Please close the top of a thigh tube so that a threaded stud can be held in it. The tube belongs to the leg of a worn lifting frame and carries 600 N lengthwise.

Take the tube's end face as datum. The tube is stainless 304, 15.875 mm outside, and its end is reamed to 14 mm for 14 mm of depth. The stud is M10 × 1.5, on the tube's axis. It is screwed in or out to set the thigh's length and the foot's angle: at the longest setting only 10 mm of it may be left in your part, at the shortest it reaches about 50 mm into the tube. A thin M10 nut, 16 mm across flats, locks it against your outer face.

The joint is in sight, gets sweaty, and must never work loose. 120 a year.

The tube is stainless, and the joint must be permanent and clean to look at. So the plug is turned from the same 304 and TIG-welded to the tube all round, then dressed flush and polished.

Its flange has the tube's own 15.875 mm diameter and is 3 mm thick, which gives the weld an edge and the lock nut a face to bear on. The spigot is 13.9 mm, 0.1 mm under the seat, and 12 mm long, so it centres the plug before welding.

The M10 thread goes right through all 15 mm. That lets the stud run on into the tube at short settings, and holds the 10 mm that are left at the longest. The plug goes in with a smaller through-hole. It is drilled to size and tapped only after welding, in line with the tube, because the heat would distort a finished thread.

CAD program (build123d, mm):

```python
"""Thigh plug. A tube end, TIG-welded all round and dressed flush. The stud is turned in it to the thigh's length and the leg's toe-out, and locked by a nut."""

from build123d import *

TUBE_D = 15.875
LEG_SEAT_D = 14
PLUG_PLAY = 0.1                # on the diameter, between the spigot and the tube's reamed seat
PLUG_DEPTH = 12
STUD_D = 10
PLUG_FLANGE = 3


def turned(profile):
    """A round piece from its half section, as (radius, z)."""
    with BuildPart() as piece:
        with BuildSketch(Plane.XZ):
            Polygon(*profile, align=None)
        revolve(axis=Axis.Z)
    return piece.part


LEG_PLUG_D = LEG_SEAT_D - PLUG_PLAY


def plug_profile(spigot_d, flange, depth):
    """A tube's end plug: its flange lies under z = 0, its spigot above."""
    return [(0, -flange), (TUBE_D / 2 - 0.5, -flange), (TUBE_D / 2, 0.5 - flange), (TUBE_D / 2, 0), (spigot_d / 2, 0),
            (spigot_d / 2, depth - 0.8), (spigot_d / 2 - 0.8, depth), (0, depth)]


with BuildPart() as piece:
    add(turned(plug_profile(LEG_PLUG_D, PLUG_FLANGE, PLUG_DEPTH)))
    Hole(STUD_D / 2)

result = piece.part
```
